- Underside of the hollow roof of an outdoor cabinet. It closes the roof from below and holds it on the body.
- Datum: middle of its lower face; x across, y to the rear, z up.
- Weather cap: drops over it, 1,697 x 957 mm inside, with its skirt ending at z = 0.
- Two ribs, 30 mm wide and 900 mm long, stand on it at x = ±300.
- Gasket below: a band 16 mm wide, centred on a rectangle of 1,648 x 838 mm whose middle is at y = 15.
- Six M6 shoulder screws come up through the body at x = -640, 0 and 640, y = -404 and 434. Nobody can reach their tips once the cap is on.
- Below it also hang foam and a 900 mm steel rail that steadies the equipment plates.
- Snow: 1,200 N on the cap's 1.70 m x 0.96 m (0.74 kN/m²), passed down through the ribs.
- Outdoors, -40 to +55 °C; 200 a year.

Six screws must hold in a sheet whose upper side is shut in, so the threads belong to the sheet itself. Turret punching draws a collar at each screw and gives 3.0 mm of M6 thread. The bare 1.5 mm sheet would offer one and a half turns. Loose nuts are not needed, and 200 a year do not call for a press tool.

The part is a shallow pan of galvanised steel, 1,696 x 956 mm, folded on all four sides. Its 20 mm rims turn upward. They stand inside the cap's skirt, where they give a lap for welding and stiffen the edges. A pan exactly as large as the cap's inside would leave nothing for the tolerance of the folds, and the cap might not drop over it. This one is 1 mm smaller each way, which frees 0.5 mm a side. The lower face stays flat beyond the gasket on every side, so nothing lifts the seal. The collars rise upward too, and leave a flat seat for the screws' shoulders.

The corners are relieved for folding. Powder coat goes on after the roof is welded, so it also covers the outer weld areas that lost their zinc.

CAD program (build123d, mm):

```python
"""Ceiling."""

from build123d import *

SKIN = 1.5
PANEL_R = 3
CAP_FIT = 0.5  # a side, inside the cap's skirt, for the tolerance of the folds
DEPTH = 900
ROOF = (1700, 960, 65)
ROOF_SCREW_Y = (46, 884)
ROOF_SCREWS = [(x, y) for x in (-640, 0, 640) for y in ROOF_SCREW_Y]
Z = Vector(0, 0, 1)
CUT = Mode.SUBTRACT
STANDING = (Align.CENTER, Align.CENTER, Align.MIN)


def on(point, way):
    """A place at the point, with its z axis along the way."""
    return Location(Plane(Vector(point), z_dir=way))


def block(x, y, z, mode=Mode.ADD):
    """A box from three spans."""
    with Locations((sum(x) / 2, sum(y) / 2, sum(z) / 2)):
        Box(abs(x[1] - x[0]), abs(y[1] - y[0]), abs(z[1] - z[0]), mode=mode)


def bosses(points, way, d, length, mode=Mode.ADD):
    with Locations(*[on(p, way) for p in points]):
        Cylinder(d / 2, length, align=STANDING, mode=mode)


def holes(points, way, d, depth):
    bosses(points, way, d, depth, CUT)


def collars(points, way, d, t):
    """Drawn and tapped collars. The points lie on the face that the screw enters."""
    length = t + min(t, 0.4 * d, 1.5)
    bosses(points, way, d + t, length)
    holes(points, way, d, length)


def run(section, axis, span, mode=Mode.ADD):
    """Extrudes a sketch over a span of "x" (drawn in y, z), "y" (in x, z) or "z" (in x, y)."""
    plane = {"x": Plane.YZ.offset(span[0]), "y": Plane.XZ.offset(-span[1]), "z": Plane.XY.offset(span[0])}[axis]
    extrude(plane * section, amount=span[1] - span[0], dir=plane.z_dir, mode=mode)


def folded(line, t, r=None):
    """The section of a folded sheet. The metal lies to the left of the line."""
    line, r = [Vector(p) for p in line], r or t
    ways = [(b - a).normalized() for a, b in zip(line, line[1:])]
    turns = list(zip([ways[0], *ways], [*ways, ways[-1]]))
    far = [p + Z.cross(a + b) * (t / (1 + a.dot(b))) for p, (a, b) in zip(line, turns)]
    with BuildSketch() as section:
        Polygon(*line, *reversed(far), align=None)
        for p, q, (a, b) in list(zip(line, far, turns))[1:-1]:
            inside, outside = (q, p) if a.cross(b).Z > 0 else (p, q)
            fillet(section.vertices().sort_by_distance(inside)[0], r)
            fillet(section.vertices().sort_by_distance(outside)[0], r + t)
    return section.sketch


def pan_fold(across, along, t, r, walls, ends, lip=0):
    """One half of a pan: its floor, with the walls at -x and +x. Ends: the walls that these meet at -y and +y."""
    half, (first, second) = across / 2, walls
    line = [(-half, first)] * bool(first) + [(-half, 0), (half, 0)] + [(half, second)] * bool(second)
    if lip:
        line = [(lip - half, first), *line, (half - lip, second)]
    span = [out * (along / 2 - (t + r) * bool(end)) for out, end in zip((-1, 1), ends)]
    ears = [out * (along / 2 - (t + 0.2) * bool(end)) for out, end in zip((-1, 1), ends)]
    relief = r + 2 * t
    with BuildPart() as fold:
        run(folded(line, t, r), "y", span)
        for side, high in zip((-1, 1), walls):
            if high:
                block((side * half, side * (half - t)), ears, (relief, high - relief * bool(lip)))
    return fold.part


def pan(plane, length, width, t, walls, r=None, lip=0):
    """A folded pan with closed, relieved corners and its outer face on the plane.

    Walls: their heights at -x, +x, -y and +y, 0 for none. The first two may end in a lip.
    """
    add(plane * pan_fold(length, width, t, r or t, walls[:2], walls[2:], lip))
    add(plane * Rot(0, 0, 90) * pan_fold(width, length, t, r or t, walls[2:], walls[1::-1]))


with BuildPart() as ceiling:
    pan(Plane.XY, ROOF[0] - 2 * (SKIN + CAP_FIT), ROOF[1] - 2 * (SKIN + CAP_FIT), SKIN, [20] * 4, PANEL_R)
    collars([(x, y - DEPTH / 2, 0) for x, y in ROOF_SCREWS], Z, 6, SKIN)

result = ceiling.part
```
